A robot's chain case has a flat back plate and a removable cover. Inside, a chain runs round two equal wheels. Something has to hold the cover from within the loop.

Origin midway between the wheels, on the back plate; x along the line of centres, in mm:
- Wheel centres at x = ±79.4, tip radius 44.3. The teeth lie between heights 9.7 and 18.4.
- The chain's runs leave ±30 free in y.
- Shaft ends fill everything beyond x = ±59.
- Threaded M6 posts behind the 2 mm back plate at (-20, ±8) and (-8, ±15).
- The cover's inside is at height 28.5. Three M6 screws hold it, at x = -39, 0 and 39, through 2 mm.
- The robot may lean on the cover with 1.6 kN.
- 400 a year.

The outer cover screws are 39 mm from the middle, but the wheels' teeth reach in to 35 mm. A straight block can't get there. So the bridge has a neck 56 mm long, which stays 7 mm clear of the teeth, and a top 90 mm long that reaches over them with 2 mm to spare. It is 46 mm wide, inside the chain's runs.

It is milled from 6061 in two set-ups: holes and threads from the top, then the neck from below. At 400 a year that needs no tooling.

The top is 8 mm thick, enough for the cover screws' thread. With 800 N on one outer screw, the overhang bends at 800 × 11 / 490 = 18 MPa. The four post screws are sunk in counterbores that leave 12 mm under their heads, so the cover lies flat on the top.

The part in CadQuery (millimetres):

```python
"""Cover bridge."""

import cadquery as cq

TRACK_Y = 308
PLATE_T = 6
FRAME_V = 37.5
FRAME_OUT = FRAME_V + PLATE_T
STANDOFF_L = 35
SIDE_V = FRAME_OUT + STANDOFF_L
COVER_T = 2
COVER_Y = 419
COVER_SCREW_PITCH = 39
BRIDGE_L, BRIDGE_W, BRIDGE_NECK, BRIDGE_TOP = 90, 46, 56, 8
BRIDGE_SCREWS = [(x, k * y) for x, y in ((-20, 8), (-8, 15)) for k in (-1, 1)]
TAP_DRILL = {3: 2.5, 4: 3.3, 5: 4.2, 6: 5, 8: 6.8, 12: 10.2}
COVER_H = COVER_Y - TRACK_Y - SIDE_V
BRIDGE_H = COVER_H - 2 * COVER_T
COVER_SCREWS = [(k * COVER_SCREW_PITCH, 0) for k in (-1, 0, 1)]
BRIDGE_SEAT = 12

top = cq.Workplane("XY", origin=(0, 0, BRIDGE_H)).rect(BRIDGE_L, BRIDGE_W).extrude(-BRIDGE_TOP)

bridge = (
    cq.Workplane("XY")
    .rect(BRIDGE_NECK, BRIDGE_W)
    .extrude(BRIDGE_H)
    .union(top)
    .faces(">Z")
    .workplane(origin=(0, 0, BRIDGE_H))
    .pushPoints(BRIDGE_SCREWS)
    .cboreHole(6.6, 11, BRIDGE_H - BRIDGE_SEAT)
    .faces(">Z")
    .workplane(origin=(0, 0, BRIDGE_H))
    .pushPoints(COVER_SCREWS)
    .hole(6, BRIDGE_TOP + 2)  # tapped M6
    .faces(">Z")
    .workplane(origin=(0, 0, BRIDGE_H))
    .pushPoints(COVER_SCREWS)
    .hole(TAP_DRILL[6])
)

result = bridge
```
